This is the backbone of a robot's scrubbing head. From the roller's axis, u is forward, v up, y left.

- Roller: 50 mm across, y −170.5 to 179.5.
- End caps at y −171 and 180, fixed at u ±22.5, v 32 and u −35.5, v 5.5. The right one takes M3 screws; the left takes two M4 thumb screws and, at the last point, a 3 mm peg.
- Two 2 mm rubber blades with heads 3.6 × 2 mm slide in from the left, at u −39.4 and −25.4, heads from v −12.9 and −16.9. Suction between them leaves upward at u −35.5, v 9 through 10 × 54 mm at y 0; M4 screws at y ±36.
- Hanger on face u 28.5: M4 at v 33, y ±18 and ±42. A jammed lift pulls 133 N.
- Motor bracket on v 38.5: M4 at u −12 and 4, y −142.
- Water, 300 mL/min through an M5 barb at y 110, must wet the whole roller.

Detergent; 600 a year.

Nearly everything asked for runs the full length: a cover over the roller, a suction channel, two blade slots and a water pipe. One extruded section in 6063 holds them all, and the year's 210 m justify the hollow die that the water pipe needs. It is sawn to 351 mm and anodised against detergent.

Walls are 2 mm, but 1.1 mm beside the blade slots. They stand 1.5 mm off the bristles; the front blade's rail comes within 0.9 mm. The roof is at least 6 mm thick, for the threads. If the lift jams, 67 N at each end bend it about the hanger: 8,900 N mm on a plain 57 × 6 mm roof is 26 MPa.

A 5.5 mm channel in the roof is the drip bar; a rubber plug, 6.3 × 8 mm, must close each end. Nine 0.6 mm holes, 40 mm apart, spread the water; at 300 mL/min they need about 4 kPa, so all of them run. The T-slots hold the blades without screws, and the left cap closes them. Only the suction opening is milled. The other holes are drilled in a jig, and those for screws are tapped.

The part in CadQuery (millimetres):

```python
"""Hood."""

import cadquery as cq

DOWN = (0, 0, -1)
BACK = (-1, 0, 0)
LEFT = (0, 1, 0)
RIGHT = (0, -1, 0)
SIDES = (-1, 1)  # right, left
ROLLER_D = 50
HOOD_ENDS, HOOD_HALF, HOOD_BOTTOM, HOOD_TOP, HOOD_WALL, HOOD_ROOF = (-171, 180), 28.5, -17.5, 38.5, 2, 6
HOOD_Y, HOOD_LONG = sum(HOOD_ENDS) / 2, HOOD_ENDS[1] - HOOD_ENDS[0]
CHANNEL_BACK, CHANNEL_ROOF = -42.5, (2, 9)  # the suction channel runs behind the roller, and opens to the floor between two rubber blades
CHANNEL_U, CHANNEL_WAY = (CHANNEL_BACK - HOOD_HALF) / 2, (10, 54)
HOOD_PORTS = [(-22.5, 32), (22.5, 32), (CHANNEL_U, sum(CHANNEL_ROOF) / 2)]
PORT_THREAD, THUMB_THREAD, BRACKET_THREAD, CAP_PEG = (3, 10, 8.5), (4, 12.5, 11), (4, 7.3, 6.1), (3, 5)
DRIP, DRIP_D, DRIP_HOLE, DRIP_INLET = (14, 30), 5.5, 0.6, 110  # the pump runs in pulses of 300 mL/min, which put 4 kPa on all nine holes
DRIP_HOLES = [HOOD_Y + 40 * k for k in range(-4, 5)]
T_RAIL = (6.2, 4.7)
T_NECK = (2.3, 1.1)
T_ROOM = (4, 2.4)
BLADE_T = 2
SQUEEGEE = (CHANNEL_BACK + T_RAIL[0] / 2, -14, -ROLLER_D / 2 - 3, BLADE_T)  # middle and underside of its rail, its edge, and its thickness there
FRONT_BLADE = (T_RAIL[0] / 2 - HOOD_HALF, -18, -ROLLER_D / 2 - 0.5, 1.2)
MOUNT_SCREWS = [(u, -142) for u in (-12, 4)]
CHIMNEY_SCREW = 36
BRACKET_SCREWS = (-42, -18, 18, 42)
BRACKET_V = 33


def at_y(y):
    """Sketches here are drawn in x and z; the normal points to -y."""
    return cq.Workplane("XZ", origin=(0, y, 0))


def at_z(z):
    return cq.Workplane("XY", origin=(0, 0, z))


def mirrored(corners):
    """One half of an outline, completed by its mirror image."""
    return [*corners, *[(-u, v) for u, v in reversed(corners)]]


def blind(body, places, way, diameter, depth, tap_depth):
    """Blind tapped holes: the thread, the tap drill and its point."""
    core = diameter - {3: 0.5, 4: 0.7, 5: 0.8}[diameter]
    way = cq.Vector(*way)
    for place in places:
        start = cq.Vector(*place)
        body = (
            body.cut(cq.Solid.makeCylinder(diameter / 2, tap_depth, start, way))
            .cut(cq.Solid.makeCylinder(core / 2, depth, start, way))
            .cut(cq.Solid.makeCone(core / 2, 0, 0.3 * core, start + way * depth, way))
        )
    return body


def hood_section():
    """The closed outline; a corner is (u, v) or (u, v, radius)."""
    inner, roof, (low, high), knee = HOOD_HALF - HOOD_WALL, HOOD_TOP - HOOD_ROOF, CHANNEL_ROOF, -5

    def rail(blade, wall):
        """From its wall's rear face round a blade's rail, and up to the wall's front face."""
        u, v, half = *blade[:2], T_RAIL[0] / 2
        slot_side = [(T_NECK[0] / 2, v), (T_NECK[0] / 2, v + T_NECK[1]), (T_ROOM[0] / 2, v + T_NECK[1]), (T_ROOM[0] / 2, v + T_NECK[1] + T_ROOM[1])]
        return [(wall, v), *[(u - du, z) for du, z in mirrored(slot_side)], (u + half, v), (u + half, v + T_RAIL[1]), (wall + HOOD_WALL, knee)]

    outside = [(HOOD_HALF, HOOD_BOTTOM), (HOOD_HALF, HOOD_TOP, 3), (-HOOD_HALF, HOOD_TOP, 3), (-HOOD_HALF, high), (CHANNEL_BACK, high)]
    channel = [*rail(SQUEEGEE, CHANNEL_BACK), (CHANNEL_BACK + HOOD_WALL, low), (-HOOD_HALF, low), *rail(FRONT_BLADE, -HOOD_HALF)]
    chamber = [(-inner, 23), (-18, 28, 2), (-17, roof, 1), (8, roof, 1), (9, 25.5, 2), (inner, 25.5, 4), (inner, HOOD_BOTTOM)]
    return [*outside, *channel, *chamber]


def chimney_screws():
    return [(CHANNEL_U, side * CHIMNEY_SCREW) for side in SIDES]


channel, (right, left) = at_z(CHANNEL_ROOF[0]), HOOD_ENDS
channel_depth = CHANNEL_ROOF[1] - CHANNEL_ROOF[0]

section = hood_section()
hood = at_y(left).polyline([c[:2] for c in section]).close().extrude(HOOD_LONG)
for u, v, *radius in section:
    if radius:
        hood = hood.edges(cq.selectors.NearestToPointSelector((u, HOOD_Y, v))).fillet(radius[0])

# the drip bar is a channel of the profile
hood = hood.cut(at_y(left).center(*DRIP).circle(DRIP_D / 2).extrude(HOOD_LONG))

hood = blind(hood, [(u, right, v) for u, v in HOOD_PORTS], LEFT, *PORT_THREAD)
hood = blind(hood, [(u, left, v) for u, v in HOOD_PORTS[:2]], RIGHT, *THUMB_THREAD)
hood = (
    hood.cut(at_y(left).pushPoints(HOOD_PORTS[2:]).circle((CAP_PEG[0] + 0.2) / 2).extrude(CAP_PEG[1] + 1))
    .cut(channel.center(CHANNEL_U, 0).slot2D(CHANNEL_WAY[1], CHANNEL_WAY[0], 90).extrude(channel_depth))
    .cut(at_z(CHANNEL_ROOF[0]).pushPoints(chimney_screws()).circle(4 / 2).extrude(channel_depth))
    .cut(at_z(HOOD_TOP - HOOD_ROOF).pushPoints(MOUNT_SCREWS).circle(4 / 2).extrude(HOOD_ROOF))
    .cut(at_z(DRIP[1]).center(DRIP[0], DRIP_INLET).circle(5 / 2).extrude(HOOD_TOP - DRIP[1]))
)
for y in DRIP_HOLES:
    hood = hood.cut(cq.Solid.makeCylinder(DRIP_HOLE / 2, 6, cq.Vector(DRIP[0], y, DRIP[1]), cq.Vector(*DOWN)))
hood = blind(hood, [(HOOD_HALF, y, BRACKET_V) for y in BRACKET_SCREWS], BACK, *BRACKET_THREAD)

result = hood
```
